- The core of a robot's left hand: it holds five finger motors, carries their driver and closes the hand's base.
- Datum: wrist flange; fingers toward −z, gripping side toward −y.
- Finger motors: gearbox 18 × 12 mm and 35 long, then a 12 mm motor 30 long; an M2 thread in the gearbox's gripping side. Knuckle axes at x = ±11.5 and ±34.5, y = −14, z = −210. The gearbox starts 26 mm behind the knuckle.
- Thumb: the same motor, lying along y, knuckle at x = 34.5, y = −58, z = −114.
- Hand base: open rim at z = −93, x = −62 to 74, y = −38 to 52, with four screw bosses at (x, y) = (−52, −18), (59, −22), (−44, 37) and (56, 37). The rim is a superellipse of exponent 4. These screws, the driver's and the hand back's are 2.9 × 13 mm tapping screws.
- Driver: screw ears at x = −31 and 43, y = 22, z = −84.
- Hand back: on y = 0, two screws at x = ±23, z = −160.
- Load: 3 kg, gripped with 57 N.
- 20 a year.

Five motors in two directions, with wires from each, make a block full of crossing pockets. Powder printing in PA12 forms them all at once, and 20 a year justify no mould.

The block is 94 mm wide, 100 long and 28 thick. Each finger's gearbox sits with its rear end in a pocket, with 0.3 mm of play to either side and at least 4.6 mm of wall in front and behind. One M2 screw from the gripping side holds it, so a finger comes out forward by itself. The fingers' motor bores end in wide wire ways that lead to the driver.

A thicker pad on the gripping side holds the rear end of the thumb's gearbox. At the wrist end a 3 mm flange closes the base's rim and takes its four screws. Two posts, 9 mm high, carry the driver inside the base. The hand back's screws pass through from the palm. Their seats set the wire way's edge: at z = −159 it would lie 1 mm from the screws' axes, open both holes at the side and take a third of the seat under each head. So it lies at z = −155; this leaves 1.7 mm of wall beside the 6.6 mm counterbores, and the motor bores, which end at z = −151, still open into the way.

CAD program (CadQuery, mm):

```python
"""Palm left."""

import math
import cadquery as cq

CLEAR = {2: 2.4, 2.5: 2.9, 3: 3.4, 4: 4.5, 5: 5.5, 6: 6.6, 8: 9}
PALM_SCREWS = ((-52, -18), (59, -22), (-44, 37), (56, 37))
PALM_Z, PALM_HALF, PALM_Y = (-196, -96), 47, (-28, 0)
KNUCKLE = (-14, -210)
DIGITS = {"index": 34.5, "middle": 11.5, "ring": -11.5, "little": -34.5}
THUMB_AT = (34.5, -58, -114)
BACK_SCREWS = ((-23, -160), (23, -160))
GEARBOX = (-26, 9, 18, 12)
MOTOR_SCREW_X = -21
MOTOR_GRIP = 2.5
HAND_DRIVER, HAND_DRIVER_AT, DRIVER_BOSS = (64, 28, 50), (6, 22), 9


def polar(radius, degrees):
    return radius * math.cos(math.radians(degrees)), radius * math.sin(math.radians(degrees))


def rim_points(x0, x1, y0, y1, n):
    """Points round a superellipse of power n that fills the given box."""
    points = []
    for u, v in [polar(1, 20 + k * 11.25) for k in range(32)]:
        f = (abs(u) ** n + abs(v) ** n) ** (1 / n)
        points.append(((x0 + x1 + u * (x1 - x0) / f) / 2, (y0 + y1 + v * (y1 - y0) / f) / 2))
    return points


def block(x0, x1, y0, y1, z0, z1):
    """A box between two corners."""
    return cq.Workplane("XY", origin=(x0, y0, z0)).box(x1 - x0, y1 - y0, z1 - z0, centered=False)


back, front, high, wide = GEARBOX
rim = (-93, -62, 74, -38, 52, 4)

digit_places = [cq.Plane(THUMB_AT, xDir=(0, -1, 0), normal=(1, 0, 0))] + [
    cq.Plane((x, KNUCKLE[0], KNUCKLE[1]), xDir=(0, 0, -1), normal=(-1, 0, 0)) for x in DIGITS.values()
]

# room for one gearbox, its motor and the motor's screw
motor_room = (
    cq.Workplane("XY")
    .box(front - back + 0.6, high + 0.4, wide + 0.6)
    .translate(((back + front) / 2, -0.2, 0))
    .union(cq.Workplane("YZ", origin=(back, 0, 0)).circle((wide + 0.4) / 2).extrude(-33))
    .union(cq.Workplane("XZ", origin=(MOTOR_SCREW_X, high / 2, 0)).circle(CLEAR[2] / 2).extrude(-MOTOR_GRIP))
    .union(
        cq.Workplane("XZ", origin=(MOTOR_SCREW_X, high / 2 + MOTOR_GRIP, 0))
        .circle(4.6 / 2)
        .extrude(-(8 - MOTOR_GRIP))
    )
)

palm = (
    cq.Workplane("XY", origin=(0, 0, PALM_Z[1]))
    .spline(rim_points(*rim[1:]), periodic=True, parameters=list(range(33)), makeWire=True)
    .extrude(rim[0] - PALM_Z[1])
)
palm = palm.union(block(-PALM_HALF, PALM_HALF, *PALM_Y, *PALM_Z).edges("|Z").fillet(5))

# ball of the thumb
palm = palm.union(
    block(THUMB_AT[0] - 12, THUMB_AT[0] + 12, THUMB_AT[1] + 14, -10, THUMB_AT[2] - 14, PALM_Z[1] - 3)
    .edges("|Z")
    .fillet(4)
)

# wire ways; this one stays clear of the hand back's screws
palm = palm.cut(block(-41, 41, -22, 1, -155, -134).edges("|Y").fillet(4))
palm = palm.cut(block(-38, 24, -22, 1, -140, rim[0] + 5).edges("|Y").fillet(4))

for place in digit_places:
    palm = palm.cut(motor_room.val().moved(place.location))

# screws of the hand back
palm = palm.cut(cq.Workplane("XZ").pushPoints(BACK_SCREWS).circle(CLEAR[3] / 2).extrude(3))
palm = palm.cut(cq.Workplane("XZ").workplane(offset=3).pushPoints(BACK_SCREWS).circle(6.6 / 2).extrude(27))

# screws of the palm
palm = palm.cut(
    cq.Workplane("XY", origin=(0, 0, PALM_Z[1])).pushPoints(PALM_SCREWS).circle(CLEAR[3] / 2).extrude(3)
)

# bosses under the ears of the hand driver
ears = [(way * (HAND_DRIVER[0] / 2 + 5), 0) for way in (1, -1)]
palm = palm.union(
    cq.Workplane("XY", origin=(*HAND_DRIVER_AT, rim[0])).pushPoints(ears).circle(12 / 2).extrude(DRIVER_BOSS)
)
palm = palm.cut(
    cq.Workplane("XY", origin=(*HAND_DRIVER_AT, rim[0] + DRIVER_BOSS))
    .pushPoints(ears)
    .circle(2.3 / 2)
    .extrude(-(DRIVER_BOSS + 3))
)

result = palm
```
